A driven axle hangs from a steering unit and must rock 5° each way about a pin along the way of travel, then stop. We need the block between axle and pin. Heights are above the axle. Its seat on the housing is a flat at 36 mm, 62.6 mm long along the axle, with M5 threads 12 mm either side of the middle along the axle and 9 mm across it, and two 4 mm dowels 12 mm either side on the centre line. The 10 mm pin is at 48 mm, held in cheeks 46.2 mm apart; a flat flange lies above at 62 mm. Two cables of up to 7 mm must pass upward on each side of the pin. The load is 1,900 N upward with a 36 N m pitching moment from traction. Yearly need: 600.

The block is milled from 6061 in two set-ups and anodised; aluminium suits it because the bushes, not the block, take the wear. Two flanged bushes sit in a 12 mm bore about 36 mm apart. The worse one carries 950 + 36 / 0.036 = about 1,950 N, or 22 MPa on 10 × 9 mm, which a composite bush takes.

The block is 44 mm long; with two 1 mm bush flanges, 0.2 mm of end play remains between the cheeks. The bore has 1 mm chamfers to clear the bend under those flanges.

Its own top edges are the stops. With the block 62 mm wide and its top 59.3 mm above the axle, they meet the flange at 5°. Two open channels, 16 mm wide, let the cables through and give access to the screws, whose heads sit on a 5 mm floor. The dowel holes are 4.1 mm, an easy fit.

The model, in CadQuery:

```python
"""Rocker."""

import math
import cadquery as cq


def polar(radius, angle):
    return radius * math.cos(math.radians(angle)), radius * math.sin(math.radians(angle))


def corners(x, y):
    return [(x, y), (-x, y), (-x, -y), (x, -y)]


CLEAR = {3: 3.4, 4: 4.5, 5: 5.5, 6: 6.6, 8: 8.5, 10: 10.5}
ROCK = 5
ROCKER_Y = 48
ROCKER_W, ROCKER_L, ROCKER_R, ROCKER_FOOT, ROCKER_FLOOR, CHANNEL_X, CHANNEL_W, SPOT_D = 62, 44, 2, 36, 41, 17, 16, 9  # the cables pass in its channels
ROCKER_BUSH, BUSH_FLANGE = (10, 12, 9), (18, 1)
BUSH_CHAMFER = BUSH_FLANGE[1]  # it clears the bend of the bushes' flanges
ROCKER_HOLES = corners(12, 9)
ROCKER_DOWELS = [(x, 0) for x, _ in ROCKER_HOLES[:2]]
DOWEL_D = 4
DOWEL_FREE = DOWEL_D + 0.1
SADDLE_FLANGE = 62
ROCKER_TOP = ROCKER_Y + (SADDLE_FLANGE - ROCKER_Y - polar(ROCKER_W / 2, ROCK)[1]) / math.cos(math.radians(ROCK))

floor = cq.Workplane("XY", origin=(0, 0, ROCKER_FLOOR))
channels = floor.pushPoints([(-CHANNEL_X, 0), (CHANNEL_X, 0)]).rect(CHANNEL_W, ROCKER_L).extrude(ROCKER_TOP)
spots = floor.pushPoints(ROCKER_HOLES).circle(SPOT_D / 2).extrude(ROCKER_TOP)
holes = floor.pushPoints(ROCKER_HOLES).circle(CLEAR[5] / 2).extrude(-ROCKER_FLOOR)
dowels = floor.pushPoints(ROCKER_DOWELS).circle(DOWEL_FREE / 2).extrude(-ROCKER_FLOOR)
bore = cq.Workplane("XZ", origin=(0, 0, ROCKER_Y)).circle(ROCKER_BUSH[1] / 2).extrude(ROCKER_L, both=True)

rocker = (
    cq.Workplane("XY", origin=(0, 0, ROCKER_FOOT))
    .box(ROCKER_W, ROCKER_L, ROCKER_TOP - ROCKER_FOOT, centered=(True, True, False))
    .edges("|Z")
    .fillet(ROCKER_R)
    .cut(channels)
    .cut(spots)
    .cut(holes)
    .cut(dowels)
    .cut(bore)
    .faces("<Y or >Y")
    .edges("%CIRCLE")
    .chamfer(BUSH_CHAMFER)
)

result = rocker
```
